Our breaker must not close again and again while someone leans on the green button. The button therefore does not turn the closing shaft directly: it turns a loose lever, and a small link on that lever pushes the shaft's paddle. Design the lever.

Positions are (back, up) from the axis of the closing shaft, which is 10 in diameter. The button pushes backward on a stud at (0,22), with a 5 mm spigot, and turns the lever 22°. The link swings on the same stud. At its other end it has a 4 mm pin, which rests at (15.4,18.4). When the spring has discharged, a flag presses this pin down out of the paddle's reach. The lever must limit that swing to 27° and stop the pin at both ends.

Between the paddle and a retaining clip there is 4.3 along the shaft. The button takes about 15 N. Indoors; 2,000 a year.

The lever has two jobs: to carry the stud that the button pushes, and to keep the link's pin within its 27° of swing. One flat piece does both. It is laser-cut from 4 mm S355, which leaves 0.3 of play in the 4.3 between paddle and clip, and it is zinc plated.

The shaft's hole is reamed to 10.1, so the lever turns freely and the closing shaft can spring back while the button is still held. The stud is riveted into a 5 mm hole, 22 above.

The pin runs in a curved slot, struck at 15.8 about the stud and 4.4 wide. Its closed ends are the stops, so no extra pins are needed. The body is broad round the slot and leaves about 4 of metal beside its lower end, and 3 round the shaft.

The load is small: 15 N x 22 mm = 0.33 N m. The outline follows the holes and the slot rather than stress.

The model, in OpenSCAD:

```openscad
// Button lever. Loose on the close shaft; its slot ends the swing of the anti-pump link.

$fn = 96;

function polar(centre, radius, angle) = centre + radius * [cos(angle), sin(angle)];
function heading(a, b) = atan2(b[1] - a[1], b[0] - a[0]);

O = [0, 0];
PLAY = 0.2;  // between the link's pin and each side of the slot
TIGHT = 0.03;  // on a pin that is pressed in
PADDLE_T = 4;
PADDLE_LONG = 22;
stud = polar(O, PADDLE_LONG, 90);
pin = polar(O, 24, 50);
PUMP_LINK = norm(pin - stud);
PUMP_WAY = heading(stud, pin);
PUMP_SWING = 27;
PUMP_PIN_D = 4;
slack = PLAY / PUMP_LINK * 180 / PI;
eps = 0.01;

// Two rounds and the tangents between them: a link, a lever or a slot.
module arm(a, radius_a, b, radius_b) {
    hull() {
        translate(a) circle(radius_a);
        translate(b) circle(radius_b);
    }
}

module long_hole(a, b, width) {
    arm(a, width / 2, b, width / 2);
}

module arc_slot(radius, start, end, width) {
    half = width / 2;
    steps = 24;
    cap_steps = 48;
    polygon(concat(
        [for (i = [0:steps]) polar(O, radius + half, start + (end - start) * i / steps)],
        [for (i = [1:cap_steps - 1]) polar(polar(O, radius, end), half, end + 180 * i / cap_steps)],
        [for (i = [0:steps]) polar(O, radius - half, end + (start - end) * i / steps)],
        [for (i = [1:cap_steps - 1]) polar(polar(O, radius, start), half, start + 180 + 180 * i / cap_steps)]
    ));
}

module hole(d, centre) {
    translate([centre[0], centre[1], -eps]) cylinder(d = d, h = PADDLE_T + 2 * eps);
}

difference() {
    linear_extrude(PADDLE_T) {
        arm(O, 5, stud, 3);
        arm(O, 8, pin, 8);
        long_hole(stud, pin, 12);
        polygon([O, pin, stud]);
    }
    hole(10.1, O);
    hole(5, stud);
    translate([stud[0], stud[1], -eps])
        linear_extrude(PADDLE_T + 2 * eps)
            arc_slot(PUMP_LINK, PUMP_WAY - PUMP_SWING + slack, PUMP_WAY - slack, PUMP_PIN_D + TIGHT + 2 * PLAY);
}
```
